- One of a pair of posts that hold a lifting probe unit behind a robot's hull.
- Datum: the post's face toward the probe unit is y = 0, and y runs toward the hull; z = 0 is the underside of the lower ledge.
- Two ledges are screwed to that face with M6, at z = 7 and z = 201.
- On the hull side, at y = 30, a beam is held by an M6 screw at z = 208 and a tie plate by one at z = 66. The beam's top is z = 223.
- A castor swings below. Its 160 mm tyre comes nearest with its centre at y = 46, z = −79; keep 10 mm clear.
- Load: about 150 N horizontally at the lower ledge when the probe catches.
- Rain and salt.
- Yearly need: 10.

M6 screws enter this post from two opposite sides at four heights. Slotted 30 mm profile takes them all with slot nuts, and lets the ledges be set to height at assembly. So the piece is only sawn, from 6063, 223 mm long to end level with the beam's top.

The castor decides the foot. Cut square, its rear corner at y = 30, z = 0 would be √(16² + 79²) = 80.6 mm from the wheel's centre, which leaves 0.6 mm to the tyre. Shortening the whole post would take away the seat of the lower ledge.

I saw the foot at 30° instead. The ledge's face keeps its full length, and the hull side rises 17.3 mm. The slant then passes 91.4 mm from the wheel's centre, 11.4 mm clear of the tyre.

The model, in OpenSCAD:

```openscad
// Middle upright.
//
// The origin is on the profile's axis, so the face toward the probe unit is y = -15 here; z is the brief's.

$fn = 96;
eps = 0.1;

DECK_FOOT = 347;
DECK_T = 5;
DECK_Z = DECK_FOOT + DECK_T;
PROFILE_30 = [30, 8.2, 2.1, 16.5, 4.8, 9, 8.1, 6.8]; // side, slot, lip, room, room_deep, deep, floor, bore
PROFILE_EDGE = 1.2;
RAIL = PROFILE_30[0];
RACK_TOP = DECK_Z + RAIL;
MODULE_Z = 159;
FOOT_MITRE = 30; // the middle uprights' feet clear the castor by 11 mm

function profile_outline(profile) =
    let (
        h = profile[0] / 2,
        slot = profile[1],
        lip = profile[2],
        room = profile[3],
        room_deep = profile[4],
        deep = profile[5],
        floor_w = profile[6],
        half = [
            [h - PROFILE_EDGE, h],
            [slot / 2, h],
            [slot / 2, h - lip],
            [room / 2, h - lip],
            [room / 2, h - room_deep],
            [floor_w / 2, h - deep]
        ],
        face = concat(half, [for (i = [len(half) - 1 : -1 : 0]) [-half[i][0], half[i][1]]])
    )
    concat(
        face,
        [for (p = face) [-p[1], p[0]]],
        [for (p = face) [-p[0], -p[1]]],
        [for (p = face) [p[1], -p[0]]]
    );

module profile_section(profile) {
    difference() {
        polygon(profile_outline(profile));
        circle(d = profile[7]);
    }
}

difference() {
    translate([0, 0, -eps])
        linear_extrude(RACK_TOP - MODULE_Z + eps)
            profile_section(PROFILE_30);

    // mitred foot
    translate([0, -RAIL / 2, 0])
        rotate([FOOT_MITRE, 0, 0])
            translate([-RAIL, -RAIL, -RAIL])
                cube([2 * RAIL, 3 * RAIL, RAIL]);
}
```
